Each fork of a pallet stacker is weakest where it meets the carriage. A plate on each side of the fork is to stiffen that root.

- The fork's flank is upright from 30 to 73 mm above the floor, then rounds with R15 into its top at 88 mm.
- The carriage's steel face stands square to the fork and starts 30 mm above the floor.
- Fork section with its inner bars: 26 cm², 86 cm⁴, centroid 23.4 mm under the top, 58 mm deep.
- Moment per fork: 4.4 kN m at the carriage, from 7.35 kN spread over 1,200 mm.
- Keep bending stress under 130 MPa everywhere.
- Pallet blocks leave 40 mm beside the fork.
- 1,600 a year, for either side of either fork.

Alone, the fork has about 25 cm³ and would see 177 MPa at the carriage. Two plates, 15 mm thick and 54 mm high, raise that to about 41 cm³ and bring the stress to 106 MPa. They leave 25 mm of the side room.

The length follows from the moment's fall along the fork. Unaided, the fork drops below 130 MPa about 173 mm out. The plate is 200 mm long, with its upper front corner rounded to R40, so its stiffness fades out just there and no square upper corner meets a pallet.

Its top edge stops at 84 mm, 4 mm under the fork's. There the fork's bend has already curved away, which leaves a natural groove for the weld.

S355 matches the fork. The outline is laser cut and tumbled, and a flat plate fits all four places without a left or right hand.

The part in CadQuery (millimetres):

```python
"""Heel plate."""

import cadquery as cq

FORK_TOP = 88
FORK_H = 58
HEEL_T = 15
FORK_BOTTOM = FORK_TOP - FORK_H

result = (
    cq.Workplane("XY")
    .moveTo(0, FORK_BOTTOM)
    .lineTo(200, FORK_BOTTOM)
    .lineTo(200, FORK_TOP - 4)
    .lineTo(0, FORK_TOP - 4)
    .close()
    .extrude(HEEL_T)
    .edges("|Z and >X and >Y")
    .fillet(40)
)
```
